This is the cover of a chiller's coolant tank, welded in between the walls. The opening is 177.6 wide (x) and 164.2 deep (y). Positions are in mm from its centre, x right, y back.

Welded to the cover:
- filler neck, tube 44.45 × 1.5, at (18, 54), standing on top
- return fitting, spigot 12, at (-31, 11), with a 9.5 tube hanging 110 down
- the two 9.53 tails of the evaporator coil, at (-70, -48) and (48, -48); the coil weighs 0.5 kg

Please find places for three sensor sockets, each with a 15.5 spigot and a 22 collar. The sensors are turned by a 17 mm spanner. Temperature probe and thermostat have 6 mm stems, 106 deep; the level switch has an 8 mm stem, 71 deep.

The coil is centred and begins 74 below the cover. It is 149.5 across outside and leaves 86.5 free inside. Coolant is water or glycol. 1,500 covers are needed yearly.

Nothing heavy rests on this cover: the coil weighs 5 N, and all four edges are welded. A flat 304 sheet of 1.21 mm is enough. It is laser cut, needs no bends, and is passivated after welding. It measures 177.4 × 164.0, which is 0.2 mm less than the opening each way: at the opening's full size, the least error in cutting or bending would jam it between the walls. The weld closes the 0.1 mm that is left at each edge.

The sensors' places follow from the coil. The probe goes inside the inner winding, at (0, -26), where its stem keeps 14 mm from the tube. The thermostat goes into the rear right corner, at (70, 61), 15 mm outside the outer winding. The level switch ends above the coil and sits at (22, 4). The nearest two collars are 15 mm apart, which leaves room for the spanner.

Spigot holes are 0.2 mm larger than their spigots. The holes for the coil's tails are only 0.075 mm larger, because a thin tube is easily burnt through when a weld must fill a wide gap. The filler hole is 40.45 mm, 1 mm less than the neck's bore, so the neck stands on the sheet with its whole wall.

CAD program (build123d, mm):

```python
"""Tank top. The origin is the chiller's: the cover's centre lies at x = -18, y = 284, and its upper face at z = 410."""

from build123d import *

Y = Vector(0, 1, 0)
Z = Vector(0, 0, 1)
CUT = Mode.SUBTRACT
LEFT, RIGHT = -1, 1
T = 1.21
PORT_X = {"in": -49, "out": -88}
STUB_X = -62
DRAIN_Z = 293.5
TANK_X, TANK_Y, TANK_Z = {LEFT: -108, RIGHT: 72}, (200, 368), (278, 410)
TANK_T = 1.9  # the body, which carries the ports and the drain valve
EDGE_PLAY = 0.1  # at each edge, so that the cover drops in between the walls; the weld closes it
FILLER_Y = 338
NECK_D = 44.45
NECK_WALL = 1.5
RETURN_Y = 295
PROBE_AT = (-18, 258)
LEVEL_AT = (4, 288)
THERMOSTAT_AT = (52, 345)
SOCKET_SPIGOT = 15.5
BARB_SPIGOT = 12
COIL = 9.525
COIL_X = -18
COIL_R = 70
INNER_R = 48
TAIL_Y = 236
TAIL_TOP = 428
RETURN = (Vector(PORT_X["in"], RETURN_Y, TANK_Z[1]), Z)
SOCKET_SITES = [(Vector(STUB_X, TANK_Y[1], DRAIN_Z), Y), *((Vector(*p, TANK_Z[1]), Z) for p in (PROBE_AT, LEVEL_AT, THERMOSTAT_AT))]
TAILS = [Vector(x, TAIL_Y, TAIL_TOP) for x in (COIL_X - COIL_R, COIL_X + INNER_R)]


def facing(point, way):
    return Plane(point, z_dir=way).location


def block(xs, ys, zs, mode=Mode.ADD):
    with Locations((min(xs), min(ys), min(zs))):
        Box(*(max(span) - min(span) for span in (xs, ys, zs)), align=Align.MIN, mode=mode)


def rod(point, way, d, length, mode=Mode.ADD):
    with Locations(facing(point, way)):
        Cylinder(d / 2, length, align=(Align.CENTER, Align.CENTER, Align.MIN), mode=mode)


def hole(point, way, d, reach=2.5):
    rod(Vector(point) - way * reach, way, d, 2 * reach, CUT)


TANK_INSIDE = (TANK_X[LEFT] + T, TANK_X[RIGHT] - T)

with BuildPart() as top:
    block((TANK_INSIDE[0] + EDGE_PLAY, TANK_INSIDE[1] - EDGE_PLAY), (TANK_Y[0] + TANK_T + EDGE_PLAY, TANK_Y[1] - TANK_T - EDGE_PLAY), (TANK_Z[1] - T, TANK_Z[1]))
    hole((0, FILLER_Y, TANK_Z[1]), Z, NECK_D - 2 * NECK_WALL - 1)
    hole(*RETURN, BARB_SPIGOT + 0.2)
    for site in SOCKET_SITES[1:]:
        hole(*site, SOCKET_SPIGOT + 0.2)
    for tail in TAILS:
        hole((tail.X, tail.Y, TANK_Z[1]), Z, COIL + 0.075)

result = top.part
```
